A coil spring presses a wheel arm down. It is 36 mm outside, 29 mm inside and 78 mm long as fitted, and stands round an upright M12 rod. This piece closes the spring's upper end, held down by nuts 18 mm across flats that set the preload. It must also keep the spring straight and stop the arm. Taking the spring's upper end as zero, the arm's flat top lies 78 mm below, 335 mm from its pivot, with a 20 mm hole round the rod. The arm may rise by 3.55 degrees and no more. Spring and stop together push up with as much as 1000 N. We use 200 a year indoors.

One turned piece can do all three jobs: a flange on the spring and a long sleeve inside it.

The flange is 38 mm across and 5 mm thick, so it covers the 36 mm coil. The bore is 13 mm, free on the M12 rod. The sleeve is 27 mm outside and leaves the spring 1 mm all round, enough to guide it without rubbing hard.

The sleeve's length sets the stop. At its far edge, 348.5 mm from the pivot, the arm rises 348.5 x tan 3.55 = 21.6 mm, so the sleeve reaches 56.3 mm down. Its end is larger than the arm's 20 mm hole, so it lands on solid metal, far edge first. In the sleeve's section of 440 mm2 the 1000 N are about 2 MPa. As they come in at the far edge, 13 mm from the middle, bending adds about 7, which makes 9 MPa: still very little for steel.

Strength doesn't matter, so I take free-cutting steel and part it off the bar, with zinc against rust.

The part in CadQuery (millimetres):

```python
"""Spring cap."""

import math
import cadquery as cq

CLEAR = {2: 2.4, 3: 3.4, 4: 4.5, 5: 5.5, 6: 6.6, 8: 9, 12: 13}
LEAD, EDGE = 0.5, 0.3  # lead-in chamfer, broken edge
SWING = dict(pivot=250, spring=85, rise=3.55)
SPRING = dict(fitted=78, rod=12, cap_d=38, cap_t=5, sleeve_d=27)
SLEEVE_LONG = round(SPRING["fitted"] - (SWING["pivot"] + SWING["spring"] + SPRING["sleeve_d"] / 2) * math.tan(math.radians(SWING["rise"])) - 0.05, 1)


def spring_cap():
    """Its sleeve guides the spring and is the swing arm's upper stop."""
    s = SPRING
    sleeve = (
        cq.Workplane("XY")
        .circle(s["sleeve_d"] / 2)
        .extrude(-SLEEVE_LONG)
        .faces("<Z").edges().chamfer(LEAD)
    )
    return (
        cq.Workplane("XY")
        .circle(s["cap_d"] / 2)
        .extrude(s["cap_t"])
        .faces("<Z").edges().chamfer(EDGE)
        .faces(">Z").edges().chamfer(LEAD)
        .union(sleeve)
        .faces(">Z").workplane(origin=(0, 0, 0))
        .hole(CLEAR[s["rod"]])
    )


result = spring_cap()
```
